- A tension spring holds two parallel robot rods on their balls. This part sits between the spring's hook and the steel pin on the rod.
- Pin: 4 mm h8, stainless.
- Hook: 1.5 mm round wire, pulling with 38 N square to the pin.
- Room along the pin: 7.3 mm, between the rod's end piece and the pin's head or clip.
- Motion: the hook swings up to 35° each way about the pin, at every pick, about 120 a minute round the clock.
- No lubricant; water and cleaning agent reach it.
- 4,800 a year.

Without a bush, a hook swinging on a bare pin would saw into both. The bush should turn on the pin and let the hook rest in it.

Acetal runs dry on steel and stands water. The part is round, so it is turned from bar; 4,800 small rings a year suit a bar lathe without a mould.

The bore is 4.1 mm, a free fit on the pin. At 7 mm long the bush fills its room with a little end play, and the pressure is only 38 / (4.1 × 7) = 1.3 MPa.

A groove in the middle, 2 mm wide and 7 mm across at its root, holds the 1.5 mm wire and leaves 1.45 mm of wall under it. The 9 mm rims stand 1 mm over the root and keep the hook from wandering.

The model, in CadQuery:

```python
"""Spring bush."""

import cadquery as cq

BUSH_D = 9
BUSH_BORE = 4.1
BUSH_L = 7
BUSH_GROOVE_D = 7
BUSH_GROOVE_W = 2


bush = (
    cq.Workplane("XY", origin=(0, 0, -BUSH_L / 2))
    .circle(BUSH_D / 2)
    .circle(BUSH_BORE / 2)
    .extrude(BUSH_L)
)
groove = (
    cq.Workplane("XY", origin=(0, 0, -BUSH_GROOVE_W / 2))
    .circle(BUSH_D / 2 + 1)
    .circle(BUSH_GROOVE_D / 2)
    .extrude(BUSH_GROOVE_W)
)

result = bush.cut(groove)
```
